- Outer half of a 60 mm mecanum wheel, 25 mm wide. Two per robot, 4,000 a year.
- Datum: wheel's middle on the axle, z outward.
- Nine steel pins, 2 x 30 mm, at 45° to the axle, middles on radius 24, 40° apart. Seen from outside, each pin's outer end lies clockwise of its middle.
- Rollers on the pins: radius 6 mm amid, 4.5 at the ends, 24.5 mm long on a 25 mm core, with 0.6 mm end play.
- Inner hub meets this part at z -0.5. It has three 2.5 mm holes on radius 12, the first in line with a pin's middle, each with a locating cup 4.5 mm wide and 0.7 deep. Thread-forming screws, 2.2 x 8 mm, come through its 2 mm web.
- An M2 screw with a 6 mm washer holds the wheel from outside. It runs through a brass coupler in the inner hub, whose 4.6 mm sleeve ends at z -0.7, 0.2 mm short of this part.
- Up to 165 N on one pin end. Rollers must stay put while the wheel is assembled, and come out for cleaning.

Nine oblique pin holes would need drilling or nine slides. Instead each pin end lies in a blind pocket that opens toward the inner hub, so an ABS moulding forms it with a straight pull along the axle. Once the wheel is shut, the pins have no way out.

The pockets are 1.96 mm wide and pinch the 2 mm pins, so the rollers stand by themselves until the inner hub goes on. At 165 N a pin end presses on its pocket with about 165 / (2 × 2.2) = 38 MPa, which is close to what ABS stands and must be tested.

The flange is 2 mm thick with its underside at z 10.5. The rollers' ends reach about z 11.7, so nine notches make room for them. A barrel of 17 mm radius carries the flange. Three ribbed bosses take thread-forming screws, and their tips stand 0.7 mm proud to centre the inner hub. The 14 mm bore admits washer and screwdriver, and its 2 mm floor passes only the screw.

The part in build123d (millimetres):

```python
"""Outer hub left hand."""

from functools import cache
from math import cos, hypot, radians, sin, tan
from build123d import *

WALL, RIB, DRAFT = 2, 1.2, 1
WHEEL_R = 30
WHEEL_W = 25
ROLLERS = 9
ROLLER_ANGLE = 45
ROLLER_ORBIT = 24
FLANGE_R, FLANGE_T, FLANGE_CHAMFER = 28.2, 2, (1.5, 1.2)
NOTCH_R, NOTCH_FROM, NOTCH_TO, NOTCH_CORNER, NOTCH_RAKE = 21.6, 1.2, 7.8, 1.8, 2.2
LUG_TIP, LUG_LAND, LUG_TAIL = 2.3, 1.6, 17.5  # from the pin's axis to the lug's tip; the flat there; where the lug's back runs into the flange
CONE_R, CONE_DEPTH, BORE_R = 19, 6.5, 7
BARREL_R, BARREL_WALL = 17, 1.5
JOINT_Z = -0.5  # where the two hubs meet
HUB_SCREW_R, HUB_SCREW_ANGLES, HUB_PILOT = 12, (0, 120, 240), 0.7
PIN_D, PIN_L, PIN_CHAMFER, PIN_FLOAT = 2, 30, 0.2, 0.15  # ISO 8734; it floats so far toward each end
OUTER_POCKET = 1.96
POCKET_FLARE = 0.25
CORE_L = 25
ROLLER_PLAY = 0.6
FACE_Z = WHEEL_W / 2
PIN_SEAT = (CORE_L + ROLLER_PLAY) / 2
WHEEL_SCREW_HOLE = 2.4
SMALL_PILOT = 1.75
SMALL_BOSS_D = 4.4
SMALL_DEPTH = 7
ON_BASE = (Align.CENTER, Align.CENTER, Align.MIN)


def slope(degrees):
    return tan(radians(degrees))


def polar(radius, degrees):
    return radius * cos(radians(degrees)), radius * sin(radians(degrees))


HUB_SCREWS = [polar(HUB_SCREW_R, a) for a in HUB_SCREW_ANGLES]


def roller_places(hand):
    """The rollers in their wheel: z runs along the pin, toward the outer hub."""
    return [Rot(0, 0, k * 360 / ROLLERS) * Pos(ROLLER_ORBIT, 0, 0) * Rot(-hand * ROLLER_ANGLE, 0, 0) for k in range(ROLLERS)]


def section(*corners):
    """Half a section through a round piece, from corners (r, z)."""
    with BuildSketch(Plane.XZ) as half:
        with BuildLine():
            Polyline(*corners, close=True)
        make_face()
    return half.sketch


def post(d, z0, z1, draft=DRAFT):
    """A round post or hole that is d across at z0 and widens toward z1."""
    r0, r1 = d / 2, d / 2 + abs(z1 - z0) * slope(draft)
    with BuildPart() as solid:
        with Locations((0, 0, min(z0, z1))):
            Cone(*((r0, r1) if z1 > z0 else (r1, r0)), abs(z1 - z0), align=ON_BASE)
    return solid.part


def pilot(d, mouth, bottom):
    """A cored hole for a thread-forming screw, d across at half its depth."""
    return post(d - abs(mouth - bottom) * slope(DRAFT * 0.6), bottom, mouth, DRAFT * 0.6)


def slab(width, length, z0, z1, draft=DRAFT * 0.6):
    """A rib or groove that is width x length at z0 and widens toward z1."""
    more = 2 * abs(z1 - z0) * slope(draft)
    with BuildPart() as solid:
        with BuildSketch(Plane.XY.offset(z0)):
            Rectangle(width, length)
        with BuildSketch(Plane.XY.offset(z1)):
            Rectangle(width + more, length + more)
        loft(ruled=True)
    return solid.part


@cache
def flange():
    """The notched rim of a right-hand hub, with a lug under it for each roller's pin. It faces +z."""
    under = FACE_Z - FLANGE_T
    seat_z, seat_y = polar(PIN_SEAT, ROLLER_ANGLE)
    on_seat = lambda z: (seat_y + (seat_z - z) / slope(ROLLER_ANGLE), z)
    tip_y, tip_z = on_seat(seat_z - LUG_TIP * sin(radians(ROLLER_ANGLE)))
    with BuildPart() as lug:
        with BuildSketch(Plane.YZ.offset(BARREL_R)):
            with BuildLine():
                Polyline(on_seat(under), (tip_y, tip_z), (tip_y + LUG_LAND, tip_z), (LUG_TAIL, under), close=True)
            make_face()
        extrude(amount=WHEEL_R - BARREL_R, dir=(1, 0, 0))
    with BuildPart() as notch:  # room for the roller's end, deeper toward the roller
        with BuildSketch(Plane.XY.offset(FACE_Z)) as outline:
            with Locations((BARREL_R, (NOTCH_FROM + NOTCH_TO) / 2)):
                Rectangle(WHEEL_R - BARREL_R, NOTCH_TO - NOTCH_FROM, align=(Align.MIN, Align.CENTER))
            Circle(NOTCH_R, mode=Mode.SUBTRACT)
            fillet(outline.vertices().sort_by(Axis.X)[:2], NOTCH_CORNER)
        extrude(amount=hypot(NOTCH_RAKE, FLANGE_T) + 1.8, dir=Vector(-NOTCH_RAKE, 0, -FLANGE_T).normalized())
    with BuildPart() as rim:
        with Locations((0, 0, under)):
            Cylinder(WHEEL_R + 5, FLANGE_T, align=ON_BASE)
        with PolarLocations(0, ROLLERS):
            add(lug.part)
        revolve(section((CONE_R, FACE_Z), (FLANGE_R - FLANGE_CHAMFER[0], FACE_Z), (FLANGE_R, FACE_Z - FLANGE_CHAMFER[1]), (FLANGE_R - 0.1, tip_z - 0.5),
                        (NOTCH_R + 2, tip_z - 0.5), (NOTCH_R + 1, under), (CONE_R, under)), Axis.Z, mode=Mode.INTERSECT)
        with PolarLocations(0, ROLLERS):
            add(notch.part, mode=Mode.SUBTRACT)
    return rim.part


def pin_pockets(width):
    """A blind pocket in each lug, open toward the other hub, so that the mould forms it. Once the hubs are screwed together,
    each pin lies corner to corner between the end walls of two pockets and has no way out"""
    half, reach = width / 2, LUG_TIP + 2
    wall_z, wall_y = polar(PIN_L / 2, ROLLER_ANGLE)
    wall_y += (PIN_D / 2 - PIN_CHAMFER + PIN_FLOAT) * cos(radians(ROLLER_ANGLE))
    with BuildPart() as pocket:
        with BuildSketch(Plane(roller_places(1)[0]).offset(PIN_SEAT - 1)):
            with BuildLine():
                ThreePointArc((-half, 0), (0, -half), (half, 0))
                Polyline((half, 0), (half + 0.02, PIN_D / 2), (half + POCKET_FLARE, LUG_TIP), (half + POCKET_FLARE + 0.04, reach), (-half - POCKET_FLARE - 0.04, reach),
                         (-half - POCKET_FLARE, LUG_TIP), (-half - 0.02, PIN_D / 2), (-half, 0))
            make_face()
        extrude(amount=PIN_L / 2 + PIN_FLOAT - PIN_SEAT + 1)
        split(bisect_by=Plane((0, wall_y, wall_z - PIN_D / 4), z_dir=(0, 1, slope(DRAFT))), keep=Keep.BOTTOM)
    with BuildPart() as pockets:
        with PolarLocations(0, ROLLERS):
            add(pocket.part)
    return pockets.part


def cone_z(r):
    """Height of the outer hub's cone at radius r."""
    return FACE_Z - (CONE_R - r) * CONE_DEPTH / (CONE_R - BORE_R)


@cache
def make_outer_hub_right_hand():
    back = lambda r: (r, cone_z(r) - FLANGE_T)
    # The hole passes only the screw: a wheel that is put on inside out stands off on the coupler's sleeve, and its screw doesn't reach.
    hole, floor, inside = WHEEL_SCREW_HOLE / 2, JOINT_Z + WALL, BARREL_R - BARREL_WALL
    with BuildPart() as bosses:  # their tips set the inner hub true
        with Locations(*HUB_SCREWS):
            add(post(SMALL_BOSS_D, JOINT_Z - HUB_PILOT, FACE_Z))
        with PolarLocations(HUB_SCREW_R, len(HUB_SCREWS)):
            add(slab(inside - BORE_R + 0.5, RIB - 0.2, JOINT_Z + 1, FACE_Z))
        revolve(section((BORE_R + 1, -WALL), (inside + 0.5, -WALL), *((r, cone_z(r) - 1) for r in (inside + 0.5, BORE_R + 1))), Axis.Z, mode=Mode.INTERSECT)
    with BuildPart() as hub:
        revolve(section((hole, JOINT_Z), (hole, floor), (BORE_R - 0.3, floor), (BORE_R, cone_z(BORE_R)), (CONE_R, FACE_Z), back(CONE_R), back(BARREL_R + 0.2),
                        (BARREL_R, JOINT_Z), (inside, JOINT_Z), back(inside - 0.15), back(BORE_R + BARREL_WALL), (BORE_R + BARREL_WALL - 0.2, JOINT_Z)), Axis.Z)
        add([flange(), bosses.part])
        add(pin_pockets(OUTER_POCKET), mode=Mode.SUBTRACT)
        with Locations(*[(x, y, JOINT_Z - HUB_PILOT) for x, y in HUB_SCREWS]):
            add(pilot(SMALL_PILOT, 0, SMALL_DEPTH + HUB_PILOT), mode=Mode.SUBTRACT)
    return hub.part


result = mirror(make_outer_hub_right_hand(), about=Plane.XZ)
```
